- Carries a drone propeller's thrust, 298 N upward, from the rotor hub down to an end cap, and runs in two bearings.
- Datum: axis; Z from the motor's mounting face.
- Bearings: 15 mm bore, Z 2.5 to 9.5 and Z 25.5 to 32.5. The shaft must slide out of them by hand.
- Spacer between the inner rings: 15.1 mm bore, Z 9.5 to 25.5. The hub's lower end sits on the upper inner ring at Z 32.5, so the end cap's screws clamp hub, rings and spacer in one stack.
- Hub, permanently fixed to the shaft: 15.1 mm bore from Z 32.5 to a ledge at Z 41.4, then a 16.1 mm recess up to the propeller's face at Z 42.9, which nothing may reach.
- Propeller pin: 11.6 mm bore, 4.5 mm deep from that face.
- End cap, from below: presses on the lower inner ring at Z 2.5 and must not touch the shaft's end. A 3.95 mm pilot reaches Z 5; three M3 screws on a 10 mm circle reach Z 7.1 and pull 3.5 kN together.
- Rain; up to 130 °C. 1,200 a year.

Bearing seats that slide need a hard, true, rust-resistant surface: stainless 420, turned, hardened and ground.

The journal is 14.99 mm, so it leaves the bearings by hand and passes the hub's bore freely. Above it, a 15.13 mm seat presses 0.03 mm tight into the hub. A head 16 mm across and 1.2 thick sits on the ledge and takes the thrust in metal; its top is 0.3 mm below the propeller's face. A 14.7 mm relief under the head gives the grinding wheel its run-out.

The pin's bore continues as an 11 mm hollow down to Z 17, which saves about 16 g. The weakest ring, at the relief, has 64 mm²; 3.5 kN makes 55 MPa.

Below, the shaft stays thick for three M3 threads round a 4 mm pilot bore. It ends at Z 3, 0.5 mm short of the cap, so the screws always clamp the bearing.

The model, in build123d:

```python
"""Shaft."""

from math import radians, tan
from build123d import *

MOTOR_H, CAP_PROUD = 45.9, 3
TOP_Z = MOTOR_H - CAP_PROUD
EDGE = 0.3  # edge breaks and lead-ins
RAMP_L = 0.5
TAP_DRILL = {3: 2.5, 4: 3.3}
DRILL_POINT = 118
TAP_RUNOUT = 1.3  # drilled beyond a blind thread
BEARING_BORE = 15
BEARING_W = 7
LOWER_BEARING_Z = 2.5
UPPER_BEARING_Z = 25.5
COLUMN_TOP = UPPER_BEARING_Z + BEARING_W
HUB_BORE = 15.1  # the shaft's journal passes it freely
SHAFT_Z = LOWER_BEARING_Z + 0.5  # short of the cap, so that the screws always clamp the inner rings
JOURNAL_PLAY, SHAFT_PRESS, NOSE_CHAMFER = 0.01, 0.03, 0.5  # a g5 journal, so that the bell comes off by hand
JOURNAL_D, HUB_SEAT_D = BEARING_BORE - JOURNAL_PLAY, HUB_BORE + SHAFT_PRESS
HEAD_D = 16
HEAD_H = 1.2
HEAD_SINK = 0.3  # the head lies under the propeller's face, so that the propeller bears on the boss alone
SHAFT_TOP = TOP_Z - HEAD_SINK
LEDGE_Z = SHAFT_TOP - HEAD_H  # the head's seat in the hub; its corner is R0.1 at most
PIN_BORE, PIN_DEPTH = 11.6, 4.5  # takes the propeller's locating pin
HOLLOW_D = 11
HOLLOW_Z = 17
PILOT_D = 4
RELIEF_D, RELIEF_W = 14.7, 1.1  # run-out for the grinding wheel
CAP_SCREWS = 3
CAP_PCD = 10
CAP_THREAD = 3
CAP_THREAD_L = 5.5


def half_section(corners):
    """The face that a turned piece is revolved from: corners are (radius, z) or (radius, z, chamfer)."""
    with BuildSketch(Plane.XZ) as section:
        with BuildLine():
            Polyline([c[:2] for c in corners], close=True)
        make_face()
        for r, z, size in (c for c in corners if len(c) == 3):
            chamfer(section.vertices().sort_by_distance((r, z))[0], size)
    return section.sketch


def tapped_hole(thread, length):
    """A blind thread from Z = 0 downward, with its drilled run-out."""
    core, drilled = TAP_DRILL[thread] / 2, length + TAP_RUNOUT
    with BuildPart() as hole:
        revolve(half_section([(0, EDGE), (thread / 2, EDGE), (thread / 2, -length), (core, -length), (core, -drilled),
                              (0, -drilled - core / tan(radians(DRILL_POINT / 2)))]), Axis.Z)
    return hole.part


journal, seat, neck = JOURNAL_D / 2, HUB_SEAT_D / 2, LEDGE_Z
point = (HOLLOW_D - PILOT_D) / 2 / tan(radians(DRILL_POINT / 2))
with BuildPart() as shaft:
    revolve(half_section([
        (PILOT_D / 2, SHAFT_Z, EDGE), (journal, SHAFT_Z, NOSE_CHAMFER), (journal, COLUMN_TOP), (seat, COLUMN_TOP + RAMP_L),
        (seat, neck - RELIEF_W), (RELIEF_D / 2, neck - RELIEF_W), (RELIEF_D / 2, neck), (HEAD_D / 2, neck),
        (HEAD_D / 2, SHAFT_TOP, EDGE), (PIN_BORE / 2, SHAFT_TOP, EDGE),
        (PIN_BORE / 2, TOP_Z - PIN_DEPTH), (HOLLOW_D / 2, TOP_Z - PIN_DEPTH), (HOLLOW_D / 2, HOLLOW_Z),
        (PILOT_D / 2, HOLLOW_Z - point)]), Axis.Z)
    with Locations(Location((0, 0, SHAFT_Z), (180, 0, 0))), PolarLocations(CAP_PCD / 2, CAP_SCREWS):
        add(tapped_hole(CAP_THREAD, CAP_THREAD_L), mode=Mode.SUBTRACT)

result = shaft.part
```
